An aluminium piston, 39.2 mm in diameter, must never rub on its hard anodised bore of 40.025 mm. This part keeps them apart. It sits in a groove in the piston, 36.7 mm in diameter and 3.2 mm wide, and has to be fitted over the piston's solid rim.

It slides up to 500 mm/s over a 45 mm stroke, greased once for life, from -10 to 60 °C. The main load is guided outside the cylinder, so only small side forces arrive here. It does not seal. Quantity: 3,000 a year.

Acetal slides well on an anodised bore with little grease, and is springy enough to be opened over the rim and close again in its groove.

The ring is 39.7 mm outside and 1.5 mm thick, so it fills the groove to its floor and stands 0.25 mm above the piston. It has about 0.16 mm of clearance to the bore on each side, so it takes side force without dragging all round. At 3 mm wide it has 0.2 mm of end play.

A 1.5 mm split lets it open. The gap also takes up growth: about 120 mm of acetal lengthens by some 0.5 mm over 40 K.

Injection moulding makes the ring with its split in one shot. The gate is on one edge, opposite the split, which keeps its mark off the running face.

The part in FreeCAD (millimetres):

```python
"""Wear ring."""

import math

import FreeCAD as App
import Part
from FreeCAD import Vector

BORE = 40
WEAR_RING_D, WEAR_RING_T, WEAR_RING_W, WEAR_RING_GAP = BORE - 0.3, 1.5, 3, 1.5
WEAR_GROOVE_D = WEAR_RING_D - 2 * WEAR_RING_T

outer_r, inner_r = WEAR_RING_D / 2, WEAR_GROOVE_D / 2
y = WEAR_RING_GAP / 2
outer_x = -math.sqrt(outer_r**2 - y**2)
inner_x = -math.sqrt(inner_r**2 - y**2)

# Split ring, open on the -X side
profile = Part.Wire([
    Part.Arc(Vector(outer_x, -y, 0), Vector(outer_r, 0, 0), Vector(outer_x, y, 0)).toShape(),
    Part.LineSegment(Vector(outer_x, y, 0), Vector(inner_x, y, 0)).toShape(),
    Part.Arc(Vector(inner_x, y, 0), Vector(inner_r, 0, 0), Vector(inner_x, -y, 0)).toShape(),
    Part.LineSegment(Vector(inner_x, -y, 0), Vector(outer_x, -y, 0)).toShape(),
])
ring = Part.Face(profile).extrude(Vector(0, 0, WEAR_RING_W))

result = ring
Part.show(result)
```
